This part hangs under the slewing head of a handling arm and does two jobs: it carries the brake caliper, and it ends the swing by running against a rubber buffer at each end. We build 60 machines a year with one each.

Datum: the slewing axis and the mid-plane of the brake disc, whose rim is at 90 mm radius.
- The head's floor plate is 52 mm above the mid-plane and extends to 145 mm radius.
- The caliper's flank is 16 mm to one side of the radial centre line. It has two M8 threads at 124 mm radius, 10 mm above and below the mid-plane.
- The buffers are 25 mm across, centred at 116 mm radius and 32 mm below the mid-plane. They press square on this part's flanks with up to 12 kN. Their seats can be moved to suit its thickness.

The brake adds 3 kN at the mid-plane, but never together with a hard stop.

The buffer decides the thickness. Its 12 kN acts 84 mm below the floor plate, so the root must bear 1.01 kN·m across the plate's thin direction.

I laser-cut the lug from 25.4 mm S355, 44 mm wide. Its section modulus is 44 × 25.4² / 6 = 4,730 mm³, which gives 213 MPa. A 19 mm plate would see about 380 MPa and yield.

The lug starts 8 mm outside the disc's rim and ends 142 mm from the axis, still under the floor plate that it is welded to. It reaches 46 mm below the mid-plane, so its flank covers the whole face of the buffer, with 1.5 mm over at the bottom.

Two 9 mm holes take the caliper's M8 screws. The two lower corners are rounded to 5 mm.

CAD program (CadQuery, mm):

```python
"""Slew lug."""

import cadquery as cq

T8 = 7.94
T16 = 15.88
T19 = 19.05
T25 = 25.4
CLEAR = {4: 4.5, 5: 5.5, 6: 6.6, 8: 9, 10: 11, 12: 13.5, 16: 17.5}
DECK_Z = 270
COLUMN_L = 1272
FLANGE_T = 24
NECK_L = 121
NECK_CAP_T = T25 - 1
COLUMN_Z = DECK_Z + T19
NECK_Z = COLUMN_Z + COLUMN_L + FLANGE_T
NECK_TOP = NECK_Z + FLANGE_T + NECK_L + NECK_CAP_T
DISC_T = T8
CALIPER_HOLES = [(34, -10), (34, 10)]
LUG_X = 8
LUG_W = 44
SLEW_LUG_PAST = 46
HEAD_Z = NECK_TOP + 60
HUB_FLANGE_T = 12
SLEW_DISC_Z = NECK_TOP + T16 + DISC_T / 2 - HEAD_Z


def caliper_lug(thick, *corners):
    """A plate that carries a caliper and meets the buffers; the disc's rim is at x = 0 and its middle at y = 0."""
    return (
        cq.Workplane("XY")
        .polyline(corners)
        .close()
        .extrude(thick)
        .faces(">Z")
        .workplane(origin=(0, 0, thick))
        .pushPoints(CALIPER_HOLES)
        .hole(CLEAR[8])
    )


rise, far = HUB_FLANGE_T - SLEW_DISC_Z, LUG_X + LUG_W

result = (
    caliper_lug(T25, (LUG_X, -SLEW_LUG_PAST), (far, -SLEW_LUG_PAST), (far, rise), (LUG_X, rise))
    .edges("|Z")
    .edges("<Y")
    .fillet(5)
)
```
